Compound gear for a small brush gearbox. Each box uses it twice, on two fixed 2 mm steel pins, so one shape must suit both places.
- Motor pinion: acetal, 10 teeth, module 0.5, 6,400 rpm.
- Output gear: acetal, 40 teeth, module 0.5, about 150 rpm. All teeth are 20 degrees; pinions are shifted out and wheels in by 0.35 module.
- The two axes are 36 mm apart, and the pins may stand anywhere on the line between them.
- Heights from the output gear's underside: output gear 0 to 4 mm, motor pinion 5.2 to 10.2 mm, box floor −0.4 mm, lid 10.3 mm.
- The output shaft is 6 mm across and continues up to the lid.
- Stalled output torque 0.15 N m; greased, closed box.
- 400,000 a year.

With the same gear in both places, the 36 mm line fixes the sum of its tooth numbers at 47. 11 and 36 teeth give 4 × (36/11)² = 42.8:1, or 149 rpm. One tooth fewer or more on the pinion gives 55:1 or 34:1.

The pinion is 4.4 mm long and covers the 4 mm output gear. The wheel is 2.5 mm wide. The second gear starts 2.9 mm higher, so its pinion covers the first one's wheel, and its own wheel meets the motor pinion under the lid. The lower wheel's tip passes the output shaft by 0.4 mm.

At stall the output teeth carry 0.15 / 0.010 = 15 N. Over 4 mm × 0.5 mm × 0.3 that is 25 MPa, acceptable for moulded PA6. PA6 suits the acetal gears at both ends; between the two idlers it runs on itself and relies on the grease.

The wheel's face is sunk 0.8 mm, which gives the gate a place where nothing rubs. The bore is 2.15 mm.

The model, in build123d:

```python
"""Brush idler."""

from math import acos, cos, degrees, pi, radians, tan
from build123d import *

DRAFT = 1.0
LEAD_IN = 0.4
FINE = 0.5
SMALL_WHEEL = 36
SMALL_PINION = 11
SHIFT = 0.35
BACKLASH = 0.1
GEAR_BORE = 2.15


def slope(angle):
    return tan(radians(angle))


def outline(corners):
    """A polygon; a corner's third number rounds it."""
    face = Face(Wire.make_polygon([corner[:2] for corner in corners]))
    for x, y, radius in (corner for corner in corners if len(corner) == 3 and corner[2] > 0):
        face = face.fillet_2d(radius, [face.vertices().sort_by_distance((x, y, 0))[0]])
    return face if face.normal_at().Z > 0 else -face


def disc(d, at=(0, 0)):
    return Face(Wire.make_circle(d / 2, Plane(origin=(at[0], at[1], 0))))


def gear(module, teeth, pinion):
    """Involute teeth of 20 degrees. A pinion is shifted out and has a tooth on +x, a wheel is shifted in and has a gap there."""
    shift, alpha, pitch = SHIFT if pinion else -SHIFT, radians(20), module * teeth / 2
    base, root, tip = pitch * cos(alpha), pitch + module * (shift - 1.25), pitch + module * (shift + (0.85 if pinion else 1))
    involute = lambda angle: tan(angle) - angle
    half = lambda r: (pi / 2 + 2 * shift * tan(alpha) - BACKLASH / 2 / module) / teeth + involute(alpha) - involute(acos(min(base / r, 1)))
    radii, edges = (root, (root + tip) / 2, tip), []
    for k in range(teeth):
        spot = lambda r, side, step=0: Vector(r, 0).rotate(Axis.Z, degrees(side * half(r)) + (k + step + (0 if pinion else 0.5)) * 360 / teeth)
        edges += [Edge.make_three_point_arc(*(spot(r, -1) for r in radii)), Edge.make_line(spot(tip, -1), spot(tip, 1)),
                  Edge.make_three_point_arc(*(spot(r, 1) for r in reversed(radii))), Edge.make_line(spot(root, 1), spot(root, -1, 1))]
    return Face(Wire(edges))


def prism(sketch, z0, z1, taper=DRAFT):
    """The sketch, true at z0, drawn to z1 and narrowing by the taper on its way."""
    solids = []
    for face in (f for s in (sketch if isinstance(sketch, list) else [sketch]) for f in s.faces()):
        solid = Solid.extrude(Pos(Z=z0) * face, (0, 0, z1 - z0))
        sides = [f for f in solid.faces() if abs(f.normal_at().Z) < 0.5]
        solids.append(solid.draft(sides, Plane(origin=(0, 0, z0), z_dir=(0, 0, z1 - z0)), taper) if taper else solid)
    return solids[0] if len(solids) == 1 else Compound(solids)


def turned(profile, at=(0, 0)):
    """A profile of (radius, z) corners, revolved about an upright axis."""
    return Pos(*at) * Solid.revolve(Plane.XZ * outline(profile), 360, Axis.Z)


def bores(spots, d, mouth, end, taper=0, lead=LEAD_IN):
    """Holes that are d across at their far end, with a lead-in at the mouth."""
    r, inward = d / 2 + abs(end - mouth) * slope(taper), lead if end > mouth else -lead
    return [turned([(0, mouth), (r + lead, mouth), (r, mouth + inward), (d / 2, end), (0, end)], spot[:2]) for spot in spots]


def cut(solids):
    add(solids, mode=Mode.SUBTRACT)


def web(root_r, hub_r, z0, z1):
    """The ring that cores a gear out between its hub and its rim."""
    return prism(disc(2 * (root_r - 1.6)) - disc(2 * hub_r), z0, z1, 0)


with BuildPart() as idler:
    extrude(gear(FINE, SMALL_PINION, True), 4.4)
    extrude(Pos(Z=4.4) * gear(FINE, SMALL_WHEEL, False), 2.5)
    cut([web(FINE * (SMALL_WHEEL / 2 - 1.6), 3, 6.1, 6.9), *bores([(0, 0)], GEAR_BORE, 0, 10, lead=0.3)])

result = idler.part
```
